A robot's forearm has an opening over two motors, and this part closes it against coolant jets. It must come off for every motor change. Datum: the cover's flat sealing plane, u forward and v across from the middle; a gasket squeezed to 0.85 mm lies under it.

At the gasket, the opening's recess runs from u 6.8 to 312.8. The forearm's sides, which the cover should continue, are at v ±57 near the rear, ±52.5 at u 250 and ±43 at u 311. M4 threads in the forearm are at u 62, 124, 203 and 262, with v ±52, ±51.5, ±50 and ±46, and at u 307, v ±25.

Two 60 mm square motors stand out of the opening. The first is 49 mm high at u 74 and falls to 30 at u 162; the second is 18 mm high at u 214 and falls to nothing near u 298. The forearm swings fast, so keep it light. 1,200 a year.

A light shell with curved sides and no undercuts suits a gravity die casting in A356. At 1,200 a year the steel mould is used enough, and a shell milled from solid would turn mostly into chips.

The wall is 4 mm and follows the forearm's outline over the motors. The cover stops 0.75 mm short of the recess at the rear and 1.35 mm at the front, so it drops in without fitting. Its sealing face is milled flat in one cut for the gasket.

The eight side screws lie inside the outline, so each stands in a scallop that opens outward. The scallops flare by 38° to each side and have draft: a straight key reaches the screw, and the mould draws. Each screw bears on a 4 mm foot. The scallops run into the crown with a 4 mm blend. The two front screws clamp 3 mm. All holes are 4.5 mm across and drilled from the sealing face.

CAD program (CadQuery, mm):

```python
"""Forearm cover, drawn where it sits on the forearm: x runs forward along the forearm's axis, and the cover faces -y.

The sealing plane is SEAM, tilted by 12 degrees to x; u and v are its own x and y, and u 0 lies at x 154, y -30."""

from math import cos, radians, sin, tan
import cadquery as cq

Z = cq.Vector(0, 0, 1)
DRAFT = 1.5
STOCK = 3  # a milling cut clears 2 more than this; the casting has 2 to mill off its sealing face
FOREARM_ROWS = [(145, -57, 58, 58, 53, 53), (160, -67, 58, 58, 48, 50), (190, -88, 56, 58, 36, 36), (225, -101, 53, 58, 28, 24),
                (260, -104, 51, 58, 24, 19),
                (300, -104, 48, 57, 24, 17), (350, -103, 44, 56, 24, 15), (400, -102, 41, 55, 23, 14), (450, -101, 38, 53, 22, 14),
                (483, -100, 35, 52, 22, 14)]
COVER_WALL = 4
COVER_GAP = 1
SEAM_AT, SEAM_SLOPE, SEAM_ENDS = (154, -30), 12, (6.5, 312.5)
COVER_SCREWS_AT, COVER_END_SCREWS_AT = [(62, 52), (124, 51.5), (203, 50), (262, 46)], [(307, -25), (307, 25)]
COVER_SEAT, COVER_END_SEAT = 4, 3  # heights of the screws' seats over the seam
COVER_NOTCHES, COVER_NOTCH_DEPTH = [(-39, -32), (-18, 6), (32, 39)], 3  # in the front end, from side to side
SCALLOP_FLARE, SCALLOP_BLEND = 38, 4
GASKET_GAP = 0.85
CLEARANCE = 4.5  # for M4
SIDES = (-1, 1)


def polar(radius, angle):
    return radius * cos(radians(angle)), radius * sin(radians(angle))


SEAM = cq.Plane(origin=(*SEAM_AT, 0), xDir=(*polar(1, -SEAM_SLOPE), 0), normal=(*polar(1, -90 - SEAM_SLOPE), 0))
FLANK_SPOTS = [(u, i * v) for u, v in COVER_SCREWS_AT for i in SIDES]


def lifted(plane, height):
    """A plane moved along its normal."""
    return cq.Plane(plane.toWorldCoords((0, 0, height)), plane.xDir, plane.zDir)


def rect(u0, u1, v0, v1, r=0):
    return [(u0, v0, r), (u1, v0, r), (u1, v1, r), (u0, v1, r)]


def centred(at, w, h, r=0):
    return rect(at[0] - w / 2, at[0] + w / 2, at[1] - h / 2, at[1] + h / 2, r)


def rounded(corners):
    """Start, middle and end of the arc at each corner (u, v, radius)."""
    points, arcs = [cq.Vector(u, v, 0) for u, v, _ in corners], []
    for k, (here, corner) in enumerate(zip(points, corners)):
        radius = corner[2]
        if not radius:
            arcs.append((here, None, here))
            continue
        back, on = (points[k - 1] - here).normalized(), (points[(k + 1) % len(points)] - here).normalized()
        half = back.getAngle(on) / 2
        arcs.append((here + back * (radius / tan(half)), here + (back + on).normalized() * (radius / sin(half) - radius),
                     here + on * (radius / tan(half))))
    return arcs


def outline(corners, plane):
    arcs = rounded(corners)
    sketch = cq.Workplane(plane).moveTo(arcs[0][0].x, arcs[0][0].y)
    for k, (start, middle, end) in enumerate(arcs):
        if k:
            sketch = sketch.lineTo(start.x, start.y)
        if middle is not None:
            sketch = sketch.threePointArc(middle, end)
    return sketch.close()


def inset(corners, by):
    """A convex anticlockwise outline moved inward; sharp corners stay sharp."""
    points, moved = [cq.Vector(u, v, 0) for u, v, _ in corners], []
    for k, here in enumerate(points):
        come, go = (here - points[k - 1]).normalized(), (points[(k + 1) % len(points)] - here).normalized()
        spot = here + Z.cross(come + go) * (by / (1 + come.dot(go)))
        radius = corners[k][2]
        moved.append((spot.x, spot.y, radius - by if radius else 0))
    return moved


def prism(corners, plane, height, draft):
    """An outline drawn out along the plane's normal, with draft."""
    far = inset(corners, height * tan(radians(draft)))
    return cq.Solid.makeLoft([outline(corners, plane).val(), outline(far, lifted(plane, height)).val()], True)


def limb_section(x, top, bottom, half, top_r, bottom_r, wall=0, lean=DRAFT):
    """A rounded box across the forearm, with draft from the parting and toward the cover."""
    top, bottom, half, fall = top + wall, bottom - wall, half - wall, half * tan(radians(DRAFT))
    top_r, bottom_r = top_r - wall, bottom_r - wall
    upper, lower = (half + (y + 10) * tan(radians(lean)) for y in (top, bottom))
    corners = [(top + fall, -upper, top_r), (bottom - fall, -lower, bottom_r), (bottom, 0, 40), (bottom - fall, lower, bottom_r),
               (top + fall, upper, top_r), (top, 0, 40)]
    return outline(corners, cq.Plane.named("YZ", (x, 0, 0))).val()


def forearm_form(wall=0):
    return cq.Workplane(obj=cq.Solid.makeLoft([limb_section(*row, wall) for row in FOREARM_ROWS], False))


def over_seam(lift, gap=0, draft=0):
    """The room of the cover: all that lies over the seam, between its ends."""
    return cq.Workplane(obj=prism(rect(SEAM_ENDS[0] + gap, SEAM_ENDS[1] - gap, -90, 90), lifted(SEAM, lift), 100, draft))


def scallop(at, toward, radius, floor):
    """The flared hollow that a screw of the cover stands in."""
    reach = radius / sin(radians(SCALLOP_FLARE))
    corners = [(-reach, 0, radius), *((22, i * (22 + reach) * tan(radians(SCALLOP_FLARE)), 1) for i in SIDES)]
    plane = cq.Plane(SEAM.location * cq.Location((*at, floor), (0, 0, 1), toward))
    return prism(corners, plane, 90, -DRAFT)


def flank_scallops(wall=0):
    return [scallop((u, i * v), 90 * i, 4.3 + wall, -5) for u, v in COVER_SCREWS_AT for i in SIDES]


def group(solids):
    return cq.Workplane().newObject(solids)


def cover_room():
    return (
        forearm_form(COVER_WALL)
        .intersect(over_seam(-3, 8, DRAFT))
        .cut(group(flank_scallops(3.2) + [scallop(at, 0, 6.3, -5) for at in COVER_END_SCREWS_AT]))
    )


def cover_skin():
    skin = forearm_form().intersect(over_seam(-2, COVER_GAP, DRAFT)).cut(group(flank_scallops()))

    # blend the scallops' walls into the crown
    crown = skin.faces("%BSPLINE").edges().vals()
    skin = (
        skin.faces("not %BSPLINE")
        .filter(lambda f: abs(f.Center().z) > 30)
        .edges()
        .filter(lambda e: any(e.isSame(c) for c in crown))
        .fillet(SCALLOP_BLEND)
    )

    pads = [prism(centred(at, 24, 8.4, 1), lifted(SEAM, -2), COVER_SEAT + 2, DRAFT) for at in FLANK_SPOTS]
    hollows = [scallop(at, 0, 4, COVER_END_SEAT) for at in COVER_END_SCREWS_AT]
    notches = [prism(rect(SEAM_ENDS[1] - COVER_GAP - COVER_NOTCH_DEPTH, SEAM_ENDS[1] + 5, *notch, 1), lifted(SEAM, -3), 20, -DRAFT)
               for notch in COVER_NOTCHES]
    return skin.union(group(pads)).cut(group(hollows + notches))


blank = cover_skin().cut(cover_room())

# machining: the sealing face, then the screw holes
seam = outline(rect(-25, 345, -90, 90, 26), SEAM).extrude(-(STOCK + 2))
screw_holes = cq.Workplane(SEAM).pushPoints(FLANK_SPOTS).circle(CLEARANCE / 2).extrude(COVER_SEAT + GASKET_GAP)
end_screw_holes = cq.Workplane(SEAM).pushPoints(COVER_END_SCREWS_AT).circle(CLEARANCE / 2).extrude(COVER_END_SEAT + GASKET_GAP)

result = blank.cut(seam, clean=False).cut(screw_holes, clean=False).cut(end_screw_holes, clean=False)
```
